Two soft-cased lithium packs ride in a rover's body, held down by one metal strap. Cushions are needed under each pack and between the strap and the packs; one shape should serve all three places.

- Pack: 166 × 64 × 50 mm, 1.15 kg. Size varies a little, and packs swell with age.
- Below: a flat floor, in a bay 169 × 67 mm inside. The gap to the pack is 3 mm.
- Above: the strap's flat underside, 173 × 56 mm, lies across the neighbouring long edges of both packs, which are 8 mm apart. This gap is also 3 mm.
- The cushion must keep a light squeeze, so that nothing rattles, and must not cut into the cases.
- Three a year.

The gaps are 3 mm, so I make the pad 4 mm thick: it is squeezed by 1 mm when fitted and can give more as a pack swells. Foam does this without hard edges against the soft cases. A rigid shim could not follow the packs' varying size.

The strap sets the width. At 52 mm the pad stays 2 mm inside each of its edges, and still lies on 22 mm of either pack. The length of 154 mm ends 6 mm short of the pack at both ends, so it also fits the floor bay without being trimmed. A pack's weight adds only 11.3 N over 8,000 mm², about 1.4 kPa.

It is cut by laser from sheet, with 4 mm corner radii. For three pieces a cutting die would not pay.

CAD program (CadQuery, mm):

```python
"""Pack pad. Foam, 4 thick before it is squeezed"""

import cadquery as cq

PACK = (166, 64, 50)
STRAP_W = 56
STRAP_PAD = 3

result = (
    cq.Workplane("XY")
    .rect(PACK[0] - 12, STRAP_W - 4)
    .extrude(STRAP_PAD + 1)
    .edges("|Z")
    .fillet(4)
)
```
